A capacitor bank fires through this winding to magnetize a disc in its bore.

Datum: coil axis and the winding's lower face; mm.

- Wound on an insulating tube 70 outside, between end plates.
- Room: 150 across, 110 long.
- Field at the centre: at least 3 T.
- Source: 20 mF at 800 V, peak current at most 5 kA, one pulse every 20 s.
- Cooled from the outside only.
- Both ends leave through the lower end plate and run to terminals at x = −38 and +38. There the conductor's centre lies 7.5 below the lower face, and it ends at y = 247.
- No joints near the turns.
- Quantity: 60 a year.

The bank and the current limit settle the turns. I wind enamelled copper strip, 5.6 × 5 mm, in six layers of sixteen, with glass cloth between layers. This fills a ring 70 mm inside, 134 mm outside and 100 mm long, of about 0.5 mH. The peak is then an estimated 4.4 kA, and the field μ₀ × 96 × 4400 / √(0.100² + 0.102²) = 3.7 T. Four layers would draw about 7 kA.

Six is an even number, so both ends finish at the lower face. The inner layer's end leaves at (38, 0) and the outer layer's at (−38, 50). Each turns to the rear on a 7.5 mm centreline radius, which drops it exactly to the terminals' level, and runs straight to y = 247. The ends are the strip itself, so the only joints are at the terminals.

CAD program (CadQuery, mm):

```python
"""Winding."""

import math

import cadquery as cq

BOX_D = 325
BOX_FRONT = -100
BOX_REAR = BOX_FRONT + BOX_D
ROOM = 1
LINER_D = 70
COIL_OD, COIL_H, COIL_Z = 134, 100, 26
STRIP_W = 5.6
STRIP_T = 5
LEAD_X = 38
STRIP_ENDS = [(-LEAD_X, 50), (LEAD_X, 0)]  # where the strip leaves the outer and the inner layer
TERMINALS = BOX_REAR + ROOM
BLOCK_T = 25
LEAD_T = 4
LAP = 18
LEAD_Z = BLOCK_T - LEAD_T
LEAD_Y = 3


def ring(outside, inside, height):
    return cq.Workplane("XY").circle(outside / 2).circle(inside / 2).extrude(height)


level = LEAD_Z - STRIP_T / 2 - COIL_Z
winding = ring(COIL_OD, LINER_D, COIL_H)
for x, y in STRIP_ENDS:
    mid = level * math.sqrt(0.5)
    path = (
        cq.Workplane("YZ", origin=(x, 0, 0))
        .moveTo(y, 0)
        .threePointArc((y - level + mid, mid), (y - level, level))
        .lineTo(TERMINALS + LEAD_Y + LAP, level)
    )
    strip = cq.Workplane("XY").center(x, y).rect(STRIP_W, STRIP_T).sweep(path)
    winding = winding.union(strip)

result = winding
```
